At the front of a slope mower, where the track runs low, a bracket must brace the track's beam against the upright side plate. Take the corner between the plate's outer face and the beam's top as datum: the 5 mm plate has an upright slot 24.2 × 4.2 mm centred 30 mm up, the beam's 4 mm top has one of the same size centred 84 mm out, and the beam reaches from 20 to 148 mm out, with its upper edges rounded to 8 mm, so that its top is flat from 28 to 140 mm out. On a 45 degree cross slope the track pushes up with 700 N at 84 mm out and inward with 700 N at the ground, 194 mm below the beam's top, while its moving band passes 79 mm above the beam from 9 mm outward, with lugs hanging down to 49 mm between 54 and 114 mm out; the yearly need is 400.

The load lies in one plane, so a flat 4 mm plate of S235 is enough, laser cut and welded along both edges. It is 62 mm high at the side plate, which leaves 17 mm under the track's band. Its upper edge then sweeps down in an arc to 26 mm height at 56 mm out, well below the hanging lugs, and ends 126 mm out on the beam.

Between its welds to side plate and beam the bracket is 43 mm high at its lowest, 28 mm out, where the beam's rounded edge ends and its flat top begins. The inward push acts 216 mm below the middle of that section, and the upward one, 56 mm further out, works against it. Counted alone, the bracket bears 700 × (216 − 56) = 112 N m there, or about 90 MPa.

One tab enters the side plate and one the beam. They set the bracket's place and hold the two pieces square to each other for welding.

The part in FreeCAD (millimetres):

```python
"""Low gusset."""

import FreeCAD as App
import Part
from FreeCAD import Vector

T_FRAME = 4
T_SIDE = 5
TAB = 24
TRACK_X = 570
PLATE_X = 486
GUSSET_L = 126
GUSSET_TAB_Z = 30


def block(x, y, z):
    """A block between two values on each axis."""
    return Part.makeBox(x[1] - x[0], y[1] - y[0], z[1] - z[0], Vector(x[0], y[0], z[0]))


height = 62
waist = (56, 26)

outline = Part.makePolygon([
    Vector(6, height, 0),
    Vector(0, height, 0),
    Vector(0, 0, 0),
    Vector(GUSSET_L, 0, 0),
    Vector(GUSSET_L, 5, 0),
])
arc = Part.Arc(Vector(GUSSET_L, 5, 0), Vector(*waist, 0), Vector(6, height, 0)).toShape()
profile = Part.Face(Part.Wire(outline.Edges + [arc]))
gusset = profile.extrude(Vector(0, 0, T_FRAME))

side_tab = block((-T_SIDE, 0), (GUSSET_TAB_Z - TAB / 2, GUSSET_TAB_Z + TAB / 2), (0, T_FRAME))
track_tab = block((TRACK_X - PLATE_X - TAB / 2, TRACK_X - PLATE_X + TAB / 2), (-T_FRAME, 0), (0, T_FRAME))

result = gusset.multiFuse([side_tab, track_tab]).removeSplitter()
Part.show(result)
```
